The upright plate of a sliding fork that carries ten bottles. Datum: the push rod's axis at the plate; x across, z up; mm.

- Push rod: held by one M12 screw at 0, 0; up to 1,680 N.
- Two guide shafts at x ±205, z 0, each in a hub with a 50 mm pilot and a 92 mm flange on the rear face; four M10 at radius 36, on the diagonals.
- Tines: one bent sheet, 752 wide, on the rear face. Ten M8 at x 0, ±160 and ±320, at z −415 and −465. Its bend begins at z −507.
- Load on the tines: 1,250 N, acting 190 in front of the plate's middle. The tips lie 335 in front of it, and this plate's bending should let them sink less than 3 mm.
- A fixed plate stands 20 in front of this one when the fork is closed.
- Low mass, because the arm swings it. 400 a year.

Stiffness sets the thickness. The load bends the plate with 1,250 × 0.19 = 238 N m between the hubs and the tines. In 20 mm aluminium the tips sink about 1.7 mm; 15 mm plate would let them sink about 4.

Laser cutting gives the outline and three windows, which save weight. The two webs left between the windows are 140 mm wide and run almost straight below the hubs, where the load passes.

The plate is 760 mm wide, to back the tines fully. It ends at z −505, 2 mm above the start of their bend, so the sheet lies flat on it.

Both 50 mm hub seats are milled in one set-up, because their spacing and squareness decide whether the shafts run freely. The hubs' and tines' screws have threads right through the plate, so no nuts stand in the 20 mm gap in front. The upper corners carry little and are cut off.

The part in build123d (millimetres):

```python
"""Fork back. The origin lies 240 above the push rod's axis; y is up, and the rear face is on z = 0."""

import math
from collections import defaultdict
from typing import NamedTuple
from build123d import *

LEAD_IN = 0.8
PITCH = {3: 0.5, 4: 0.7, 5: 0.8, 6: 1, 8: 1.25, 10: 1.5, 12: 1.75, 16: 2, 20: 2.5, 24: 3}
CLEAR = {3: 3.4, 4: 4.5, 5: 5.5, 6: 6.6, 8: 9, 10: 11, 12: 13.5, 16: 17.5, 20: 24, 24: 30}
SHAFT_X = 205
SHAFT_Z = -240
FORK_HUB_D = 50
FORK_HUB_SCREW_R = 36
BACK_T = 20
BACK_HALF = 380
BACK_TOP = -165
BACK_BOTTOM = -745
TINE_PITCH = 80
X, Y, Z = Vector(1, 0, 0), Vector(0, 1, 0), Vector(0, 0, 1)


def polar(r, angle):
    return r * math.cos(math.radians(angle)), r * math.sin(math.radians(angle))


def ring_of(r, count, start=0):
    return [polar(r, start + 360 * k / count) for k in range(count)]


def shifted(points, by):
    return [(x + by[0], y + by[1]) for x, y in points]


def along(at, way, x=None):
    """A place whose z points along way."""
    way = Vector(way).normalized()
    x = Vector(x) if x is not None else Y if abs(way.X) > 0.9 else X
    return Plane(Vector(at), x - way * x.dot(way), way).location


def upward(edges):
    face = Face(Wire(edges))
    return face if face.normal_at().Z > 0 else -face


def rounded(corners):
    """A polygon of (x, y, corner radius)."""
    points, turns = [Vector(x, y) for x, y, _ in corners], []
    for k, (point, (_, _, r)) in enumerate(zip(points, corners)):
        a, b = (points[k - 1] - point).normalized(), (points[(k + 1) % len(points)] - point).normalized()
        half = math.acos(max(-1, a.dot(b))) / 2
        turns.append((point + a * r / math.tan(half), point + (a + b).normalized() * (r / math.sin(half) - r), point + b * r / math.tan(half)) if r else (point, None, point))
    return joined(turns)


def joined(turns):
    edges = []
    for k, (start, middle, end) in enumerate(turns):
        if middle is not None:
            edges.append(Edge.make_three_point_arc(start, middle, end))
        edges.append(Edge.make_line(end, turns[(k + 1) % len(turns)][0]))
    return upward(edges)


def oblong(x0, x1, y0, y1, r=0):
    return rounded([(x0, y0, r), (x1, y0, r), (x1, y1, r), (x0, y1, r)])


def spun(corners):
    """A profile of (r, z) or (r, z, corner radius), turned about z."""
    return Solid.revolve(Plane.XZ * rounded([(*c, 0)[:3] for c in corners]), 360, Axis.Z)


class Cut(NamedTuple):
    """A machined feature: at is its mouth, way points into the metal."""
    kind: str  # face, seat, spigot, groove, sink, spot, drill, ream or tap
    at: Vector
    way: Vector
    d: float
    depth: float
    pitch: float = 0
    cored: float = 0  # the diameter that is there before

    @property
    def core_depth(self):
        return self.depth + 3 * self.pitch

    @property
    def countersunk(self):
        return self.kind == "seat" or self.kind == "ream" and self.d > 20


def seat(at, way, d, depth, cored=0):
    return [Cut("seat", Vector(at), way, d, depth, cored=cored)]


def drilled(places, way, d, depth):
    return [Cut("drill", Vector(at), way, d, depth) for at in places]


def tapped(places, way, d, depth, pitch=0):
    return [Cut("tap", Vector(at), way, d, depth, pitch or PITCH[d]) for at in places]


def at_z(points, z):
    return [(x, y, z) for x, y in points]


def machine(cuts):
    """Takes the features out of the part that is being built."""
    tools = defaultdict(list)
    for cut in cuts:
        r, core, deep = cut.d / 2, (cut.d - cut.pitch) / 2, cut.depth
        mouth = [(0, 0), (r + LEAD_IN, 0), (r, LEAD_IN)] if cut.countersunk else [(0, 0), (r, 0)]
        profile = {"face": [(0, -deep - 1), (r, -deep - 1), (r, 0), (0, 0)],
                   **dict.fromkeys(("seat", "sink", "spot"), [*mouth, (r, deep), (0, deep)]),
                   "spigot": [(r - LEAD_IN, 0), (cut.cored / 2, 0), (cut.cored / 2, deep), (r, deep), (r, LEAD_IN)],
                   "groove": [(cut.cored / 2, 0), (r, 0), (r, deep), (cut.cored / 2, deep)],
                   **dict.fromkeys(("drill", "ream"), [*mouth, (r, deep), (0, deep + 0.6 * r)]),
                   "tap": [*mouth, (r, deep), (core, deep), (core, cut.core_depth), (0, cut.core_depth + 0.6 * core)]}[cut.kind]
        tools[cut.kind, cut.d, cut.kind == "tap" or tuple(cut.way)].append(along(cut.at, cut.way) * spun(profile))
    for alike in tools.values():
        add(alike, mode=Mode.SUBTRACT, clean=False)


def plate(outline, thickness, holes=(), cuts=(), windows=()):
    """A flat piece on z = 0 with holes (x, y, d)."""
    with BuildPart() as piece:
        with BuildSketch():
            add(outline)
            for x, y, d in holes:
                with Locations((x, y)):
                    Circle(d / 2, mode=Mode.SUBTRACT)
            for window in windows:
                add(window, mode=Mode.SUBTRACT)
        extrude(amount=thickness)
        machine(cuts)
    return piece.part


FORK_HUB_SCREWS = ring_of(FORK_HUB_SCREW_R, 4, 45)
BOTTLE_XS = [2 * TINE_PITCH * k for k in range(-2, 3)]
TINE_SCREWS, FORK_HUBS = [(x, BACK_BOTTOM + z) for x in BOTTLE_XS for z in (40, 90)], [(s * SHAFT_X, SHAFT_Z) for s in (-1, 1)]
BACK_SEATS = [cut for at in at_z(FORK_HUBS, 0) for cut in seat(at, Z, FORK_HUB_D, BACK_T + 0.5)]
BACK_CUTS = (tapped(at_z(TINE_SCREWS, 0), Z, 8, BACK_T + 3) + drilled([(0, SHAFT_Z, 0)], Z, CLEAR[12], BACK_T + 1)
             + tapped(at_z([point for hub in FORK_HUBS for point in shifted(FORK_HUB_SCREWS, hub)], 0), Z, 10, BACK_T + 3))

outline = [(-BACK_HALF, BACK_BOTTOM, 10), (BACK_HALF, BACK_BOTTOM, 10), (BACK_HALF, BACK_TOP - 95, 10), (BACK_HALF - 72, BACK_TOP, 10), (72 - BACK_HALF, BACK_TOP, 10), (-BACK_HALF, BACK_TOP - 95, 10)]
windows = [oblong(x0, x1, -630, -310, 25) for x0, x1 in ((-330, -270), (-130, 130), (270, 330))]

result = plate(rounded(outline), BACK_T, cuts=BACK_SEATS + BACK_CUTS, windows=windows)
```
